Under each arm of a toy quadcopter a light shines down through a window. This part is the window and also the seat for the light strip. Heights in mm from the body's seam.

- Opening in the arm's floor: a slot with round ends, 15.2 × 5.2. The floor runs from −4.0 to −3.1.
- Strip: board 15 × 4.6 × 0.6, top face at 0, kept down from above. Two light chips, 3.2 × 2.7 and 1.1 deep, hang from it 7.4 apart.
- Dropped in from above before the body is closed, with no glue or screws.
- Wires along the arm leave 6.8 of width.
- May stand up to 1 below the arm; meets grass and knocks.
- 800,000 a year.

A clear part that meets knocks from below points to polycarbonate, injection moulded.

It is a small tub. The lower part, 15 × 5 mm, passes through the slot with 0.1 mm to spare all round and stands 0.6 mm proud, with a rounded edge. Above it a shoulder of 16.2 × 6.2 mm rests on the arm's floor, so the lens cannot fall through, and it still fits between the wires.

The shoulder rises to −0.6, where its rim carries the strip. Strip and lens are then trapped together when the body closes.

The inside is stepped: wider at the top, where the chips hang, and narrower below. That keeps the floor and most of the walls at about 1 mm, which helps the part to cool evenly.

CAD program (build123d, mm):

```python
"""Arm lens. A tub that stands through the arm's floor, its shoulder inside and the light strip on its rim.."""

from build123d import *

WALL = 0.9
HULL_DEPTH = 4
LENS_SIZE = (15, 5)
LENS_PROUD = 0.6
LENS_WALL = 1
STRIP_SIZE = (15, 4.6, 0.6)


def level_edges(part, z):
    return [e for e in part.edges() if all(abs((e @ t).Z - z) < 1e-4 for t in (0, 0.5, 1))]


length, width = LENS_SIZE
bottom, floor, top = -HULL_DEPTH - LENS_PROUD, WALL - HULL_DEPTH, -STRIP_SIZE[2]
with BuildPart() as part:
    with BuildSketch(Plane.XY.offset(floor)):
        SlotOverall(length, width)
    extrude(amount=bottom - floor, taper=1)
    fillet(level_edges(part, bottom), 0.8)
    with BuildSketch(Plane.XY.offset(floor)):
        SlotOverall(length + 1.2, width + 1.2)
    extrude(amount=top - floor, taper=1)
    with BuildSketch(Plane.XY.offset(top)):
        SlotOverall(length - 2 * LENS_WALL, width - 2 * LENS_WALL)
    extrude(amount=bottom + LENS_WALL - top, taper=1, mode=Mode.SUBTRACT)
    with BuildSketch(Plane.XY.offset(top)):
        SlotOverall(length - 0.9, width - 0.9)
    extrude(amount=floor + LENS_WALL - top, taper=1, mode=Mode.SUBTRACT)

result = part.part
```
